The lower front corner of a small sailboat's mainsail is held to the boom by one screw through an eyelet, and needs strengthening there. The sail is 0.3 mm polyester cloth, and its luff and foot meet at a right angle. The eyelet, with a 14 mm rim, goes through a 6 mm hole 44 mm aft of the luff and 22 mm above the foot. Allow for a pull of 250 N in any direction in the sail's plane, for weeks of sun and salt spray, and for sewing on a normal machine. One sail is made a year.

Alone, the sail would carry the eyelet on 6 × 0.3 mm of cloth, at 139 MPa. Three more plies of the same polyester, 0.9 mm together, bring that down to 250 / (6 × 1.2) = 35 MPa and can still be sewn through.

The patch is a quarter circle of 130 mm radius about the corner. Its curved edge is 204 mm long, so there the load passes into the single sail at 250 / (204 × 0.3) = 4 MPa, with no point for a tear to start from. The straight edges follow luff and foot exactly.

It is laser-cut, which seals the edges against fraying. The eyelet's hole is cut with it and lines the patch up on the sail.

The part in CadQuery (millimetres):

```python
"""Main tack patch. x runs aft and y up; the luff lies at x = 6 and the foot at y = 320."""

import math
import cadquery as cq

BAND_EYE = 42
BOOM_Z = 300
MAIN_TACK = 50
PATCH = 130
PATCH_T = 0.9
EYELET_D = 6
MAIN_LUFF, MAIN_FOOT = 6, 320

reach = PATCH
mid = reach * math.sqrt(0.5)

result = (
    cq.Workplane("XY")
    .moveTo(MAIN_LUFF, MAIN_FOOT)
    .lineTo(MAIN_LUFF + reach, MAIN_FOOT)
    .threePointArc((MAIN_LUFF + mid, MAIN_FOOT + mid), (MAIN_LUFF, MAIN_FOOT + reach))
    .close()
    .moveTo(MAIN_TACK, BOOM_Z + BAND_EYE)
    .circle(EYELET_D / 2)
    .extrude(PATCH_T)
)
```
